- The right half of the trunk covering of a life-size dinosaur, with visible muscles, folds and wrinkles. An elastic hide is laid over it.
- Datum: the middle plane; y to the rear, z up from the slab.
- Inside, it is glued to steel hoops at y = -1175, -385, 20 and 355. The left half is glued to it on the middle plane.
- Front: the neck's covering ends in a ball of 266 mm radius about a cross axis at y = -1500, z = 2008, and nods 10° each way.
- Rear: the tail's covering has a hollow of 283 mm radius about a vertical axis at y = 600, and swings 15° each way.
- Both are glued to this panel. Round each axis the foam is free of the steel.
- The leg joins at y = -130, z = 1750 with a 220 mm square flange; a leaning 100 mm column enters from below and ahead. Above the flange a 100 mm square beam comes out through the panel, with its top at z = 1865.
- A 20 mm arm shaft passes at y = -1350, z = 1760, and turns 15° each way. The arm's 25 mm steel tube hangs from it at x = -308, down and ahead.
- A hinged grid pushes the flank out by about 30 mm, 12 times a minute.
- Rain that gets in must get out. 12 a year.

The flank must swell with each breath and the ends must follow neck and tail, so the panel is soft foam. Cold moulding suits 12 a year, and the mould carries the carving. Each wrinkle is sunk along the direction of the pull, so the panel strips without tearing.

Under the muscles the wall is about a fifth of the trunk's half width, and at most 55 mm; with them it is about 80 mm on the flank and 140 mm at the shoulder: thick enough to hide the hoops, thin enough for the grid to move. Its inside is made of flats that lie on the hoops.

In front it is hollowed to 265 mm and at the rear rounded to 284 mm, so both joints are squeezed by 1 mm while their glue sets. The glue keeps them closed as neck and tail turn, and the foam stretches: a nod of 10° pulls it by 266 x 0.1745 = 46 mm, which is 8% of the 580 mm that are free at the neck. The tail pulls harder: its foam stands 245 mm out from the axis, so a swing of 15° pulls it by 245 x 0.262 = 64 mm, which is 12% of the 545 mm that are free there.

A window 310 long and 300 high lets the hip joint and the leaning column through, and a 60 mm eight-sided hole clears the arm shaft. The hole alone would not clear the arm's tube: just below it the shoulder's foam reaches out to about x = -320, and the tube's inner side lies at x = -295, so the tube would run into the foam by up to 25 mm. A fan-shaped pocket of 100 mm radius below the shaft, from x = -285 outward, therefore leaves 10 mm free behind the tube. It spreads from 20° below straight ahead to 30° behind straight down, which takes in the tube's swing of 15° each way, and the arm's own foam covers it. A notch at the belly, half of a 20 mm square drain, lets water out only if the hide is open there too, for it is laid over this seam: the hide's designer is asked to cut the same 20 mm square out of it over the drain.

CAD program (CadQuery, mm):

```python
"""Trunk skin right."""

import math
import cadquery as cq

LEFT, RIGHT = 1, -1
SIDES = (RIGHT, LEFT)
TRUSS_TOP = 1890
TRUSS_TUBE = 50
UCP206_HEIGHT = 42.9
NECK_AXIS = (-1500, TRUSS_TOP + 1.5 * TRUSS_TUBE + UCP206_HEIGHT)
ARM_AXIS = (-1350, 1760)
TAIL_AXES = [(600, 1705), (1500, 1635), (2400, 1495)]  # the driven root, then two sprung hinges
BODY_ROWS = [
    (4420, 738, 4412, 722, 8, 2, 0, 0),
    (4300, 792, 4284, 752, 18, 2, 0, 0),
    (4000, 910, 3972, 836, 31, 2, 0, 0),
    (3600, 1090, 3556, 980, 46, 2, 0, 0),
    (3200, 1290, 3150, 1148, 62, 2, 0, 0),
    (2800, 1485, 2760, 1285, 82, 2, 0, 0),
    (2400, 1640, 2400, 1348, 108, 2, 0, 0),
    (1950, 1762, 1950, 1392, 140, 2.1, 0, 0),
    (1500, 1840, 1500, 1432, 175, 2.1, 0, 0),
    (1000, 1908, 1000, 1470, 214, 2.2, 0.03, 0),
    (600, 1975, 600, 1440, 245, 2.3, 0.04, 0),
    (250, 2065, 250, 1320, 272, 2.2, 0.18, 0),
    (-150, 2152, -150, 1182, 292, 2.1, 0.34, 0),
    (-420, 2186, -450, 1175, 318, 2.1, 0.34, 0),
    (-600, 2205, -640, 1212, 338, 2.1, 0.32, 0),
    (-780, 2226, -800, 1335, 352, 2.1, 0.16, 0),
    (-1030, 2232, -1100, 1440, 328, 2.2, 0.04, 0),
    (-1240, 2214, -1390, 1550, 276, 2.4, -0.06, 0),
    (-1400, 2218, -1575, 1770, 216, 2.2, 0, 0),
    (-1565, 2305, -1715, 1925, 182, 2.2, 0, 0),
    (-1755, 2454, -1880, 2004, 172, 2.2, 0, 0),
    (-1950, 2550, -2040, 2008, 172, 2.2, 0, 0),
    (-2160, 2590, -2195, 1982, 180, 2.2, -0.04, 0),
]
FLANK_FOLD = [(-440, 2080, 0), (-450, 1900), (-515, 1725), (-570, 1664), (-640, 1620), (-718, 1590), (-800, 1578), (-890, 1584), (-980, 1608), (-1055, 1648), (-1115, 1705), (-1165, 1850), (-1170, 2060, 0)]
FLANK_ROLL = [(-520, 2050, 0), (-515, 1900), (-570, 1760), (-672, 1672), (-805, 1638), (-958, 1664), (-1065, 1742), (-1105, 1860), (-1110, 2030, 0)]
THROAT_EDGE = [(-1440, 1835, 0), (-1500, 1858), (-1570, 1895), (-1686, 1984), (-1861, 2068), (-2030, 2096), (-2150, 2090, 0)]
KEEL_LINE = [(330, 1354, 12), (-60, 1190, 1.5), (-220, 1168, 1), (-560, 1180, 0.95), (-690, 1204, 0.95), (-750, 1310, 1.9), (-850, 1352, 2.1), (-1100, 1432, 1.9), (-1380, 1540, 1.9), (-1470, 1606, 1.6), (-1578, 1758, 1.3), (-1650, 1842, 1.4), (-1730, 1918, 1.5), (-1880, 1986, 1.9), (-2040, 2002, 3), (-2190, 1983, 12)]
HIP_WINDOW = ((-155, 1735), 310, 300)
ROOM_FLATS = 12
SEAM_SQUEEZE = 1
NECK_BALL = (222, 266)  # half its length along the axis, and its radius
TAIL_BALLS = [(308, 284), (238, 205), (178, 132)]
BODY_RELIEF = [
    (40, 110, [(-1280, 2060), (-1360, 1940)]),  # shoulder blade
    (52, 95, [(-1300, 1840), (-1385, 1860)]),  # shoulder
    (42, 115, [(-1350, 1730), (-1330, 1590)]),  # armpit
    (20, 200, [(-720, 1850), (-920, 1850)]),  # flank
    (26, 46, FLANK_ROLL),
    (-20, 32, FLANK_FOLD),
    (-10, 45, [(-1300, 2165), (-900, 2185), (-200, 2110), (500, 1950)]),  # beside the spine
    (-10, 110, [(-600, 1500), (-900, 1520)]),  # under the ribs
    (-10, 22, [(-1555, 1880, 0), (-1582, 1811), (-1572, 1765)]),  # collar bone
    (11, 34, [(y + 16, z + 24, *share) for y, z, *share in THROAT_EDGE]),
    (-6, 24, [(y - 10, z - 16, *share) for y, z, *share in THROAT_EDGE]),
]
WRINKLE_BANK = 1.7  # half a wrinkle's width, in depths


def crease(depth, line):
    """A single wrinkle, at the bottom of a fold."""
    return (depth, 200, None, 70, line)


NECK_WRINKLES = [
    crease(3.5, [(y - 4, z - 6) for y, z, *_ in THROAT_EDGE[1:-1]]),
    (2.5, 46, 158, 62, [(-1630, 1860), (-1760, 1965), (-1900, 2025), (-2180, 2035)]),  # throat
    (4, 60, 165, 165, [(-1540, 2110), (-1800, 2270), (-2100, 2330)]),
    (3, 74, 68, 175, [(-1540, 2110), (-1800, 2270), (-2100, 2340)]),
]
BODY_WRINKLES = [
    crease(7, FLANK_FOLD[1:-1]),
    *NECK_WRINKLES,
    (3, 56, 140, 150, [(-380, 1350), (-800, 1420), (-1200, 1530)]),  # belly
    (2.5, 58, 118, 105, [(-1400, 1610), (-1540, 1790)]),  # chest
    (6, 58, (-1350, 1690), 150, [(-1340, 1900), (-1310, 2060)]),  # folds over the arm
    (3.5, 78, 16, 200, [(-720, 2020), (-730, 1900), (-880, 1900), (-920, 2020)]),  # flank
    (3, 92, 96, 200, [(-720, 2020), (-730, 1900), (-880, 1900), (-920, 2020)]),
    (3.5, 80, 5, 130, [(-1320, 1960), (-1300, 2120)]),
    (5, 152, 8, 330, [(-100, 1900), (800, 1700), (2400, 1500), (3400, 1130)]),  # back and tail
    (3, 146, 95, 260, [(-100, 1950), (800, 1780), (2400, 1580)]),
]


def faired(rows, step):
    """Sections about a step apart, on natural splines through the rows."""
    gaps = [math.hypot((math.dist(a[:2], b[:2]) + math.dist(a[2:4], b[2:4])) / 2, a[4] - b[4]) for a, b in zip(rows, rows[1:])]
    knots, columns = [0], []
    for gap in gaps:
        knots.append(knots[-1] + gap)
    count = round(knots[-1] / step)
    for v in zip(*rows):
        bend = [0.0] * len(v)
        for _ in range(30):
            for k, (g, h) in enumerate(zip(gaps, gaps[1:]), 1):
                bend[k] = (6 * ((v[k + 1] - v[k]) / h - (v[k] - v[k - 1]) / g) - g * bend[k - 1] - h * bend[k + 1]) / (2 * (g + h))
        column = []
        for i in range(count + 1):
            s = knots[-1] * i / count
            k = max(n for n in range(len(gaps)) if knots[n] <= s)
            t = (s - knots[k]) / gaps[k]
            column.append(v[k] * (1 - t) + v[k + 1] * t - gaps[k] ** 2 / 6 * t * (1 - t) * (bend[k] * (2 - t) + bend[k + 1] * (1 + t)))
        columns.append(column)
    return list(zip(*columns))


def off_line(y, z, line):
    """How far a point of the side view lies from a line, and the line's third number there."""
    best = (math.inf, 1)
    for (y0, z0, *a), (y1, z1, *b) in zip(line, line[1:]):
        t = min(max(((y - y0) * (y1 - y0) + (z - z0) * (z1 - z0)) / ((y1 - y0) ** 2 + (z1 - z0) ** 2), 0), 1)
        best = min(best, (math.hypot(y - y0 - t * (y1 - y0), z - z0 - t * (z1 - z0)), (a or [1])[0] * (1 - t) + (b or [1])[0] * t))
    return best


def raised(y, z, relief):
    return sum(height * share * math.exp(-((off / half) ** 2)) for height, half, line in relief for off, share in [off_line(y, z, line)])


def keel_of(row):
    """How far the ridge stands below a section's belly, and the spread of its V."""
    y0, z0, y1, z1 = row[:4]
    aside = lambda point: (point[0] - y0) * (z1 - z0) - (point[1] - z0) * (y1 - y0)
    for a, b in zip(KEEL_LINE, KEEL_LINE[1:]):
        if aside(a) * aside(b) <= 0:
            t = aside(a) / (aside(a) - aside(b))
            return math.dist((y0, z0), [p + t * (q - p) for p, q in zip(a[:2], b)]) - math.dist((y0, z0), (y1, z1)), 1 / ((1 - t) / a[2] + t / b[2])
    return 0, math.inf


def on_section(row, angle, relief=(), keeled=False):
    """The point of a section at that angle from its back, toward +x."""
    y0, z0, y1, z1, half, full, egg, x = row
    s, c = round(math.sin(math.radians(angle)), 12), math.cos(math.radians(angle))
    r = (abs(s) ** full + abs(c) ** full) ** (-1 / full)
    depth = math.hypot(y0 - y1, z0 - z1) / 2
    dy, dz = (y0 - y1) / 2 / depth, (z0 - z1) / 2 / depth
    out, up = half * r * s * (1 + egg * r * c), depth * (1 + r * c)
    if keeled and c < 0:
        drop, spread = keel_of(row)
        up += ((up**4 + (out / spread) ** 4) ** 0.25 - up - drop) * -r * c
    lift = raised(y1 + dy * up, z1 + dz * up, relief) * (1 - 0.7 * abs(s) * (s * x < 0)) / math.hypot(s * depth, c * half)  # a limb is flatter on its inner side
    up += lift * c * half
    return (x + out + lift * s * depth, y1 + dy * up, z1 + dz * up)


def spread(*stops):
    """Even steps between values: first, count, next, count, ..."""
    return [a + (b - a) * k / count for a, count, b in zip(stops[::2], stops[1::2], stops[2::2]) for k in range(count)] + [stops[-1]]


def wrinkle_counts(rings, pitch, way, half, line):
    """For each corner of a patch, how many wrinkles along it lies; they wander as they run."""
    counts = {}
    for i, ring in enumerate(rings[1:-1], 1):
        for j, (x, y, z) in enumerate(ring[1:-1], 1):
            off = off_line(y, z, line)[0]
            if off < half and way is None:
                a, b = min(zip(line, line[1:]), key=lambda run: off_line(y, z, run))
                counts[i, j] = math.copysign(off, (y - a[0]) * (b[1] - a[1]) - (z - a[1]) * (b[0] - a[0])) / pitch
            elif off < half:
                run = math.dist((y, z), way) if isinstance(way, tuple) else y * math.cos(math.radians(way)) + z * math.sin(math.radians(way))
                counts[i, j] = run / pitch + 0.17 * math.sin((1.1 * y + 0.6 * z + 0.5 * x) / pitch) + 0.13 * math.sin((1.3 * z - 0.7 * y - 0.9 * x) / pitch)
    return counts


def quarter_turns(a, b, c, d):
    """How soundly a four-sided facet splits from a to c, and from b to d."""
    turn = lambda p, q, r: ((q - p).conjugate() * (r - p)).imag
    return min(turn(a, b, c), turn(a, c, d)), min(turn(a, b, d), turn(b, c, d))


def along_folds(rings):
    """The facets that lie closer to a ridge or fold if they split the other way."""
    def bow(*corners):
        a, b, c, d = (rings[i][j][0] for i, j in corners)
        return abs(a - b - c + d)

    return {(i, j + 1) for i in range(1, len(rings) - 2) for j in range(1, len(rings[0]) - 2) if bow(*[(i + k, j + 1 - k) for k in range(-1, 3)]) + 2 < bow(*[(i + k, j + k) for k in range(-1, 3)])}


def score(rings, sections, wrinkles):
    """Slides the nearest corners onto each wrinkle and their neighbours onto its banks, and sinks it along the mould's pull. Gives the new rings, and the facets that split the other way."""
    slides = {(i, j): 0j for i, ring in enumerate(rings) for j in range(len(ring))}
    depths, flipped = {}, set()
    for depth, pitch, *patch in wrinkles:
        counts = wrinkle_counts(rings, pitch, *patch)
        for (i, j), here in counts.items():
            n, (x, y, z) = round(here), rings[i][j]
            di, dj = max(((1, 0), (0, 1)), key=lambda d: abs(counts.get((i + d[0], j + d[1]), here) - counts.get((i - d[0], j - d[1]), here)))
            banks, way = [(i + k * di, j + k * dj) for k in SIDES], complex(dj, di)
            share = 1 if patch[0] is None else min(0.85 + 0.85 * math.sin(2.4 * n + (0.9 * x + 0.6 * y - 0.7 * z) / pitch), 1)
            if share < 0.2 or any(abs(counts.get(bank, math.inf) - here) > 0.5 for bank in banks) or any((slides[corner] / way).real for corner in ((i, j), *filter(depths.get, banks))):
                continue
            for k, bank in zip(SIDES, banks):
                if 0 <= (t := (n - here) / (counts[bank] - here)) < 0.5:
                    depths[i, j] = max(depth * share, depths.get((i, j), 0))
                    slides[i, j] += k * t * way
                    for side, (p, q) in zip(SIDES, banks):
                        reach = side * min(side * k * t - 1 + WRINKLE_BANK * depth / math.dist(rings[i][j], rings[p][q]), 0)
                        before = (slides[p, q] / way).real
                        slides[p, q] += way * ((reach - before) / 2 if before else reach)
                    break
    unsound, folded = True, along_folds(rings)
    while unsound:
        unsound, flipped = set(), set(folded)
        for i, j in {(i - di, j - dj) for (i, j), slide in slides.items() if slide for di in (0, 1) for dj in (0, 1)}:
            a, b, c, d = corners = ((i, j), (i, j + 1), (i + 1, j + 1), (i + 1, j))
            first, second = quarter_turns(*[complex(q, p) + slides.get((p, q), 0) for p, q in corners])
            if max(first, second) < 0.04:
                unsound.update(corners)
            liking = lambda p, q: (0, -1, 1)[(p in depths) + (q in depths)]
            flipped.discard((i, j + 1))
            if (second >= 0.04, liking(b, d), second + 0.5 * ((i, j + 1) in folded)) > (first >= 0.04, liking(a, c), first):
                flipped.add((i, j + 1))
        for corner in unsound:
            slides[corner] *= 0.7

    def corner(i, j):
        at = complex(j, i) + slides[i, j]
        (p, s), (q, t) = divmod(at.imag, 1), divmod(at.real, 1)
        (a, b), (c, d) = ([ring[int(q)], ring[(int(q) + 1) % len(ring)]] for ring in (rings[int(p)], rings[min(int(p) + 1, len(rings) - 1)]))
        x, y, z = ((1 - s) * (a[k] + t * (b[k] - a[k])) + s * (c[k] + t * (d[k] - c[k])) for k in range(3))
        out, facing = x - sections[i][7], max(math.dist(a[1:], b[1:]) / math.dist(a, b), 0.6)
        return (x - math.copysign(min(depths.get((i, j), 0) / facing, abs(out) / 4), out), y, z)

    return [[corner(i, j) if slides.get((i, j)) else point for j, point in enumerate(ring)] for i, ring in enumerate(rings)], flipped


def is_flat(a, b, c, d):
    u, v, w = ([q - p for p, q in zip(a, corner)] for corner in (b, c, d))
    return abs(sum(u[k] * (v[k - 2] * w[k - 1] - v[k - 1] * w[k - 2]) for k in range(3))) < 1e-7


def facets_of(rings, flipped=None):
    facets = [rings[0][::-1], rings[-1]]
    for i, (a, b) in enumerate(zip(rings, rings[1:])):
        for k in range(len(a)):
            p, q, r, s = a[k - 1], a[k], b[k], b[k - 1]
            if (flipped is None or k == 0) and is_flat(p, q, r, s):
                facets.append((p, q, r, s))
            else:
                facets += [(p, q, s), (q, r, s)] if (i, k) in (flipped or ()) else [(p, q, r), (p, r, s)]
    return facets


def faceted(rings, flipped=None):
    """A loft of flat facets between rings of corners, whose edges follow the wrinkles; the first and the last ring are flat."""
    faces = [cq.Face.makeFromWires(cq.Wire.makePolygon(corners, close=True)) for corners in facets_of(rings, flipped)]
    return cq.Solid.makeSolid(cq.Shell.makeShell(faces))


def carved(sections, angles, relief=(), wrinkles=(), keeled=False):
    """A body through the sections, at those angles. The carving is held in small facets, which the brushed hide rounds over"""
    rings = [[on_section(row, angle, relief, keeled) for angle in angles] for row in sections]
    return faceted(*score(rings, sections, wrinkles))


def corners_of(row, count=ROOM_FLATS):
    return [on_section(row, 360 * (k + 0.5) / count) for k in range(count)]


def room(sections, count=ROOM_FLATS):
    """The hollow inside the foam: flats that lie on the cage."""
    return faceted([corners_of(row, count) for row in sections])


def inner(row):
    """A section less its foam, which is a fifth of the half width."""
    y0, z0, y1, z1, half, *rest = row
    wall = min(max(half / 5, 15), 55)
    f = wall / math.hypot(y1 - y0, z1 - z0)
    return (y0 + f * (y1 - y0), z0 + f * (z1 - z0), y1 - f * (y1 - y0), z1 - f * (z1 - z0), half - wall, *rest)


def body_sections(front, rear, step):
    return [row for row in faired(BODY_ROWS, step) if front <= (row[0] + row[2]) / 2 <= rear]


def body_room(front, rear):
    return room([inner(row) for row in body_sections(front, rear, 130)])


def across(start):
    """The side view, at that x."""
    return cq.Workplane("YZ", origin=(start, 0, 0))


def toward(start, length, angle):
    """A point of a flat view, at a length and an angle from another."""
    return (start[0] + length * math.cos(math.radians(angle)), start[1] + length * math.sin(math.radians(angle)))


def ball(axis, size, squeeze=0, upright=True):
    """The face of a scarf, turned about a joint's axis."""
    plane = cq.Plane((0, *axis), (0, 1, 0), (0, 0, 1) if upright else (1, 0, 0))
    rings = [toward((0, 0), 1, angle) for angle in spread(-84, 12, 84)]
    return faceted([[plane.toWorldCoords((*toward((0, 0), r * (size[1] - squeeze), turn), h * (size[0] - squeeze))).toTuple() for turn in range(4, 360, 18)] for r, h in rings])


def beyond_ball(axis, size):
    """What is trimmed off toward the tail to leave a ball."""
    return cq.Workplane(origin=(0, *axis)).box(1600, 700, 1600, centered=(True, False, True)).cut(ball(axis, size))


def largest(shape):
    """Crumbs that a feathered edge leaves are trimmed off."""
    return max(shape.Solids(), key=lambda solid: solid.Area())


def body_half(sections, count):
    return carved(sections, spread(0, count, 180), BODY_RELIEF, BODY_WRINKLES, keeled=True)


def make_trunk_skin_left():
    """A carving's facets are left as they are cut, and not merged."""
    center, length, height = HIP_WINDOW
    hip_window = across(20).center(*center).rect(length, height).extrude(980)
    shaft_hole = across(100).center(*ARM_AXIS).polygon(8, 60).extrude(900)
    tube_pocket = across(285).polyline([ARM_AXIS, *[toward(ARM_AXIS, 100, angle) for angle in spread(200, 5, 300)]]).close().extrude(715)  # the arm's tube swings in it
    drain = cq.Workplane(origin=(-10, -310, 1130)).box(20, 20, 160, centered=False)  # it drains only if the hide is cut out over it
    sections = [*body_sections(-400, 900, 48), *body_sections(-1565, -415, 20)]
    outside = beyond_ball(TAIL_AXES[0], TAIL_BALLS[0])
    inside = [body_room(-1760, 1060), ball(NECK_AXIS, NECK_BALL, SEAM_SQUEEZE, False)]
    openings = [hip_window, shaft_hole, tube_pocket, drain]
    return largest(body_half(sections, 60).cut(outside.val(), *inside, *[opening.val() for opening in openings]))


piece = make_trunk_skin_left()

result = cq.Workplane(obj=piece).mirror("YZ")
```
